- Carries the front castors, the drive suspension and some electrics in a mobile robot. Indoors; 60 a year.
- Datum: centreline x = 0, front face y = 0.
- Joins side rails with inner faces at x = ±317.5 from y = 183, and a cross rail on top at y = 143–183. Posts fill y = 123–183 outside x = ±317.5; ahead of them, x = ±355 is free.
- Castors below at (±290, 84): M8, 75 across × 45 along, in a top plate 90 × 66, with a central lead. Up to 1,200 N each; contact trails 24 mm any way.
- Suspension blocks below: M8 screws from above at x = ±205.8 and ±282.2, y = 310 and 350. Push 700 N a side, 53 mm below.
- M4 units on top: (±100, 255), 144 × 71; (0, 375), 194 × 26; (±24, 54).
- Charging contacts and leads pass through within x = ±115, y < 35.
- Drive wheels turn behind y = 440.

The castors decide the thickness. With its contact trailed forward, a castor pushes up 83 mm ahead of the cross rail: 1,200 N × 83 mm = 100 N m. In the 72 mm between the castor's inner edge and the plate's own edge, 10 mm thick, that is 83 MPa, comfortable for S235. The same 10 mm takes the M8 castor threads directly, with no nuts above.

The plate is laser cut, tapped and welded in, 635 mm wide to fill the space between the rails. The outer castor holes lie at x = 327.5, beyond that width, so two ears widen it to 684 mm. They end at y = 121, 2 mm ahead of the posts.

The front edge stops 2.5 mm behind the front face, where it backs the cover against a knock. A notch 250 mm wide, reaching to y = 40, lets the charging contacts and leads through. Holes of 14 mm pass the castor leads, and 9 mm holes take the suspension screws. The plate ends at y = 430, clear of the wheels.

CAD program (CadQuery, mm):

```python
"""Front floor plate."""

import cadquery as cq

CLEAR = {2.5: 2.9, 3: 3.4, 4: 4.5, 5: 5.5, 6: 6.6, 8: 9, 10: 11}  # ISO 273 medium
NUT_HEAD = {5: 1, 6: 0}  # M5 has a flat head, which stands the covers off the frame; M6 is countersunk


def grid_points(across, along):
    return [(i * across / 2, k * along / 2) for i in (-1, 1) for k in (-1, 1)]


WIDTH = 720
SKIN = 1.5
RAIL = 40
FRAME_X = WIDTH / 2 - SKIN - NUT_HEAD[5]
RAIL_X = FRAME_X - RAIL / 2
INSIDE = 2 * RAIL_X - RAIL
FLOOR_T = 10
FLOOR_END = 430
FLOOR_NOTCH = (250, 40)
FLOOR_EDGE = SKIN + 1
FLOOR_EAR = (684, 74)  # over the castors, ahead of the posts
DOCK_SCREW = (24, 54)
CASTOR_X, CASTOR_Y, CASTOR_LEAD_HOLE = 290, 84, 14  # as far out as they can swivel
CASTOR_HOLES = (75, 45)
SWING_X = 238
SWING_T = 12
PIVOT_Y = 330
PIN_L = 50
BUSH_FLANGE_T = 3
PIVOT_BLOCK, PIVOT_SCREWS = (20, 60, 75), 40
PIVOT_X = [SWING_X + SWING_T / 2 + side * (PIN_L / 2 + 0.2 + BUSH_FLANGE_T + PIVOT_BLOCK[0] / 2) for side in (-1, 1)]
EAR = 14
WHEEL_DRIVE, WHEEL_DRIVE_AT = (130, 85, 36), [(-100, 255), (100, 255)]
RESISTOR, RESISTOR_AT = (180, 40, 20), (0, 375)


def shifted(points, by):
    return [(x + by[0], y + by[1]) for x, y in points]


def ear_points(size, place=(0, 0)):
    return shifted(grid_points(size[0] + EAR, size[1] - EAR), place)


CASTOR_BOLTS = [p for side in (-1, 1) for p in shifted(grid_points(*CASTOR_HOLES), (side * CASTOR_X, CASTOR_Y))]
PIVOT_BOLTS = [(side * x, PIVOT_Y + k * PIVOT_SCREWS / 2) for side in (-1, 1) for x in PIVOT_X for k in (-1, 1)]
DOCK_SCREWS = [(side * DOCK_SCREW[0], DOCK_SCREW[1]) for side in (-1, 1)]
FRONT_TAPS = [(8, CASTOR_BOLTS), (4, DOCK_SCREWS + ear_points(RESISTOR, RESISTOR_AT) + [p for c in WHEEL_DRIVE_AT for p in ear_points(WHEEL_DRIVE, c)])]


def rounded_plate(width, length, y=0):
    return cq.Workplane("XY").center(0, y).rect(width, length).extrude(FLOOR_T).edges("|Z").fillet(6)


plate = (
    rounded_plate(INSIDE, FLOOR_END - FLOOR_EDGE, (FLOOR_EDGE + FLOOR_END) / 2)  # its edge backs the end cover against a knock
    .union(rounded_plate(*FLOOR_EAR, CASTOR_Y))
    .cut(rounded_plate(FLOOR_NOTCH[0], 2 * FLOOR_NOTCH[1]))  # for the charging contacts and their leads
)

holes = [
    (CASTOR_LEAD_HOLE, [(-CASTOR_X, CASTOR_Y), (CASTOR_X, CASTOR_Y)]),
    (CLEAR[8], PIVOT_BOLTS),
]
for d, points in holes + FRONT_TAPS:
    plate = plate.faces(">Z").workplane(origin=(0, 0, FLOOR_T)).pushPoints(points).hole(d)

result = plate
```
